A hydraulic valve on a manifold is shut in by a folded cover. This part closes the cover's open side, against the manifold, and keeps out scale and offcuts.

The datum is the centre of the cover's opening, on the manifold's face; u is to the right, v up.
- Cover: 228 × 155 mm outside, walls 1.5 mm thick.
- Manifold face: from u −78 to +82, and up to v +45.
- Valve: foot 68 × 46 mm, centred at (2, −15). It must seal directly on the manifold. Its coils overhang to both sides, 2.5 mm above the face.
- Two hexagon posts, 10 mm across flats with M6 studs, screw into the manifold at (±28, 30) and carry the cover.
- One 5 mm cable leaves rearwards, in a rubber grommet with a 16.5 mm neck and a 21 mm rim.
- No load but knocks. 40 a year.

The coils hang only 2.5 mm above the manifold, so the back has to be thin. Sheet steel DC01 of 1.5 mm leaves 1 mm under them and is stiff enough where the manifold backs it. It is a flat laser-cut blank with no folds.

The outline matches the cover at 228 × 155 mm. A 76 × 52 mm window lets the valve seal on the manifold itself, with 4 mm free at its ends and 3 mm at its sides. A sheet left under the valve would spoil the joint.

Two 6.6 mm holes take the posts' studs. The posts clamp the back as they are tightened, so it needs no screws of its own.

The cable has to leave where the back overhangs the manifold. Its 16.5 mm hole is at (98, 20). There the grommet's rim is 5.5 mm clear of the manifold's edge and 4 mm from the cover's wall.

The model, in CadQuery:

```python
"""Valve box back."""

import cadquery as cq

CLEAR = {3: 3.4, 4: 4.5, 5: 5.5, 6: 6.6, 8: 9, 10: 11, 12: 13.5, 16: 17.5}  # ISO 273
TM_VALVE = (-172, 465)
SHEET_T = 1.5
VALVE_BOX, VALVE_BOX_AT = (228, 155, 80), (-174, 480)
VALVE_POSTS, VALVE_GLAND = [(-28, 30), (28, 30)], (98, 20)


def window(width, height, radius):
    """A sheet-thick rectangle with rounded corners, standing on XY."""
    return (
        cq.Workplane("XY")
        .rect(width, height)
        .extrude(SHEET_T)
        .edges("|Z")
        .fillet(radius)
    )


u, v = TM_VALVE[0] - VALVE_BOX_AT[0], TM_VALVE[1] - VALVE_BOX_AT[1]

result = (
    window(VALVE_BOX[0], VALVE_BOX[1], 1)
    .cut(window(2 * 38, 2 * 26, 3).translate((u, v, 0)))
    .faces(">Z")
    .workplane(origin=(0, 0, SHEET_T))
    .pushPoints(VALVE_POSTS)
    .hole(CLEAR[6])
    .pushPoints([VALVE_GLAND])
    .hole(16.5)
)
```
